A spot lamp must sit on the left side of a robot's camera head and point where the camera points. Design its housing.

Datum: the head's left face, measuring back from the head's front and up from its underside. M3 threads in that face are 21 and 42 mm back, 8 mm up. Cooling fins of the camera lie below from 2 to 56 mm back. Those between 6 and 25 mm out end 10.5 mm up; another stands 30.7 mm out and reaches 25.5 mm up. The fins are fitted after the lamp, from below. A servo's frame fills the space more than 57 mm back.

The lamp is 22 mm across and 44 mm long, gives off 2 W and has its cooling ribs 12 to 28 mm from its rear end. It comes screwed to a 2 mm back plate, which two 2.2 mm tapping screws fix, 10.5 mm to the side and 10.5 mm up or down from the lamp's axis, on one diagonal. Outdoor air up to 45 °C, drips. 100 a year.

The lamp warms its housing in air that may already be at 45 °C, so I choose ASA, printed on its front face. The flange then starts 11 mm above the bed and needs a support under it.

A box 28 mm square and 46 mm long fits the gap between the fins: 2.5 mm above the inner ones and 2.7 mm short of the outer one. Its bore is 22.5 mm, which leaves 2.75 mm of wall at the thinnest. The lamp slides in from behind until its plate closes the box. In front a lip 1.6 mm thick leaves a 20 mm opening and keeps the lamp from coming out.

The corners of the square have room for the plate's two screws, in 1.7 mm holes.

A flange 4 mm thick hangs below the box, flat against the head, and takes the two M3 screws. Their heads stay clear of the first fin.

Over the lamp's ribs a slot of 16 x 7 mm lets warm air out at the top, and one straight under it lets fresh air in: with a closed floor hardly any could follow. Both are as long as the ribs, since slots of 5 mm would leave 11 of the ribs' 16 mm covered. The upper one also lets drips in, a trade-off that needs a test. How warm the lamp and its box get in air at 45 °C needs one too.

Water leaves by the lower slot while the head is level. With that slot alone, it would still stand up to 1.25 mm deep behind the front lip when the head dips by 5° or more, and up to 12 mm deep on the back plate when the head looks straight up. So a drain 5 mm wide and 3 mm long goes through the floor at each end, in front through the lip as well.

The model, in build123d:

```python
"""Lamp housing. X points forward, Y to the left and Z up; the head's front is at x = 77, its left face at y = 26.5 and its underside at z = 10.5."""

from build123d import *

ADD, CUT = Mode.ADD, Mode.SUBTRACT
X = Vector(1, 0, 0)
Y = Vector(0, 1, 0)
M3_CLEAR = 3.4
HEAD_HALF = 26.5
LAMP_X, LAMP_SIDE, LAMP_AT, LAMP_D, LAMP_FLANGE = (27, 73), 28, (40.5, 37.5), 22, 4
LAMP_SCREWS = [(35, 18.5), (56, 18.5)]
CAP_SCREWS = [(-10.5, 10.5), (10.5, -10.5)]


def block(x, y, z, mode=ADD):
    """A box between two values on each axis."""
    with Locations((sum(x) / 2, sum(y) / 2, sum(z) / 2)):
        Box(abs(x[1] - x[0]), abs(y[1] - y[0]), abs(z[1] - z[0]), mode=mode)


def boss(at, along, d, length, mode=ADD):
    with Locations(Plane(at, z_dir=along)):
        Cylinder(d / 2, length, align=(Align.CENTER, Align.CENTER, Align.MIN), mode=mode)


def bore(at, along, d, depth):
    boss(at, along, d, depth, CUT)


(back, front), (y, z), half = LAMP_X, LAMP_AT, LAMP_SIDE / 2
with BuildPart() as housing:
    block(LAMP_X, (y - half, y + half), (z - half, z + half))
    fillet(housing.edges().filter_by(Axis.X).group_by(Axis.Y)[-1], 1.5)
    block((back + 2, front - 11), (HEAD_HALF, HEAD_HALF + LAMP_FLANGE), (LAMP_SCREWS[0][1] - 5, z - half))
    bore((back, y, z), X, LAMP_D + 0.5, front - back - 1.6)
    bore((back, y, z), X, LAMP_D - 2, front - back)
    block((back + 12, back + 28), (y - 6, y + 1), (z - half, z + half), CUT)  # vents over and under the lamp's ribs
    for x in (back, front - 3):
        block((x, x + 3), (y - 2.5, y + 2.5), (z - half, z), CUT)  # drains, for a head that looks up or down
    for a, b in LAMP_SCREWS:
        bore((a, HEAD_HALF, b), Y, M3_CLEAR, LAMP_FLANGE)
    for a, b in CAP_SCREWS:
        bore((back, y + a, z + b), X, 1.7, 6.5)

result = housing.part
```
